Rope clamps inside a robot's forearm are tightened with a hex key now and then. The way in is an opening in the forearm's flat side, and it needs a lid that a technician can take off alone and that wipes clean with the wall around it.

The opening is 28 mm along the arm and 24 mm high, with 3 mm corners, in a painted plastic wall 2.2 mm thick. Its outer half, 1.1 mm deep, is 2 mm larger all round. The wall itself is made of two covers that meet across the opening, so please don't hang the lid on them.

Behind the opening, 2.7 mm below the outer surface, is the flank of an aluminium plate that can be tapped. Seen from the opening's centre, it spans from 0 to 5 mm toward the elbow and runs the full height. Twenty lids a year; no load but a wiping hand.

One screw into the aluminium plate is enough, since the stepped opening already keeps the lid from turning or falling in. It also leaves the joint between the two covers unstressed, since the lid stands clear of the rebate's floor.

The lid is sintered in PA12 and painted, like any small plastic piece at this number. It repeats the opening's step: an outer layer of 31.4 × 27.4 mm, 0.8 mm thick, lies flush in the rebate, and an inner one of 27.4 × 23.4 mm fills the hole. That leaves 0.3 mm all round for sintering tolerance and paint.

The screw sits 2.5 mm toward the elbow, over the middle of the plate's flank. A 7 mm boss stands 0.5 mm proud of the lid's inside and meets the flank, so the M2.5 screw clamps through solid material. Its head is countersunk flush.

The outer layer ends 0.3 mm above the rebate's floor, so that the lid seats on the boss alone. At the rebate's full 1.1 mm it would touch the floor just as the boss meets the flank, with no play in depth. Some paint there, or a boss sintered short, would set the lid on the covers, and the screw would then bow it and press on their joint.

CAD program (build123d, mm):

```python
"""Forearm hatch. Opens the way to the three rope clamps

The origin lies on the elbow's axis, at half the forearm's height. x points out of the flat side, whose outer surface is at x = 38; y points from the opening toward the elbow, and z along the opening's height. The opening's centre is at y = -16, z = 0."""

import functools
from build123d import *

CLEARANCE = {2: 2.4, 2.5: 2.9, 3: 3.4, 4: 4.5, 5: 5.5, 6: 6.6}  # ISO 273
SUNK_HEAD = 2.24  # ISO 10642, in screw diameters
LEAD_IN = 0.3
WALL = 2.2  # covers of the arms
LAP = 2
ROOM = 0.3  # round a sintered piece
X = Vector(1, 0, 0)
Z = Vector(0, 0, 1)


def seat(point, way=Z):
    """A place on a face, with its z pointing out of the face."""
    return Location(Plane(point, z_dir=way))


def sunk(places, depth):
    return [place * Pos(Z=-depth) for place in places]


FORE_W = 76
SIDE_HATCH, SIDE_HATCH_Y = (28, 24), -16
CAPSTANS = {"wrist": (12.5, 11, 0, 90), "yaw": (27, -6, 8.4, 165), "grip": (27, -6, -8.4, 195)}  # the middle of the motor's flange, and the way of its socket
WALL_T = 5
PACK_X = (3, 35.3)
WALL_FRONT = CAPSTANS["yaw"][1] - WALL_T
CARRIER_FRONT = WALL_FRONT - WALL_T


def half_section(*points, edge=LEAD_IN, blend=None):
    """Half section (radius, height) of a turned piece, counter-clockwise; its square outside corners are chamfered, and "blend" rounds one corner."""
    corners = []
    for before, here, after in zip(points[-1:] + points[:-1], points, points[1:] + points[:1]):
        back, on = Vector(before) - Vector(here), Vector(after) - Vector(here)
        if edge and here[0] > 0 and abs(back.dot(on)) < 1e-6 and on.cross(back).Z > 0 and min(back.length, on.length) > 2.5 * edge:
            corners += [Vector(here) + back.normalized() * edge, Vector(here) + on.normalized() * edge]
        else:
            corners.append(Vector(here))
    with BuildSketch(Plane.XZ) as section:
        Polygon(*corners, align=None)
        if blend:
            fillet(corners_near(section, blend[0]), blend[1])
    return section.sketch


@functools.cache
def cutter(*points):
    with BuildPart() as tool:
        revolve(half_section((0, points[0][1]), *points, (0, points[-1][1]), edge=0), Axis.Z)
    return tool.part


def cut(places, *points):
    """A round hole at each place; points are (radius, height) from the bottom up."""
    with Locations(*places):
        add(cutter(*points), mode=Mode.SUBTRACT)


def countersink(places, size, depth):
    head, hole = SUNK_HEAD * size / 2, CLEARANCE[size] / 2
    cut(places, (hole, -depth), (hole, hole - head), (head + 0.3, 0.3))


def post(places, d, height, mode=Mode.ADD):
    with Locations(*places):
        Cylinder(d / 2, height, align=(Align.CENTER, Align.CENTER, Align.MIN), mode=mode)


def corners_near(sketch, *points):
    return [sketch.vertices().sort_by_distance((*point, 0))[0] for point in points]


SIDE_HATCH_SCREW = seat((FORE_W / 2, (WALL_FRONT + CARRIER_FRONT) / 2, 0), X)


def side_panel(play, mode):
    """The opening in the inner side of the forearm, with its rebate."""
    for depth, lap in ((WALL, 0), (WALL / 2 - play, LAP)):  # the lid stands off the rebate's floor too
        with BuildSketch(Plane.YZ.offset(FORE_W / 2)) as outline:
            with Locations((SIDE_HATCH_Y, 0)):
                RectangleRounded(*(size + 2 * (lap - play) for size in SIDE_HATCH), 3 + lap - play)
        extrude(outline.sketch, depth, dir=-X, mode=mode)


with BuildPart() as hatch:
    side_panel(ROOM, Mode.ADD)
    post(sunk([SIDE_HATCH_SCREW], FORE_W / 2 - PACK_X[1]), 7, WALL)
    countersink([SIDE_HATCH_SCREW], 2.5, FORE_W / 2 - PACK_X[1])

result = hatch.part
```
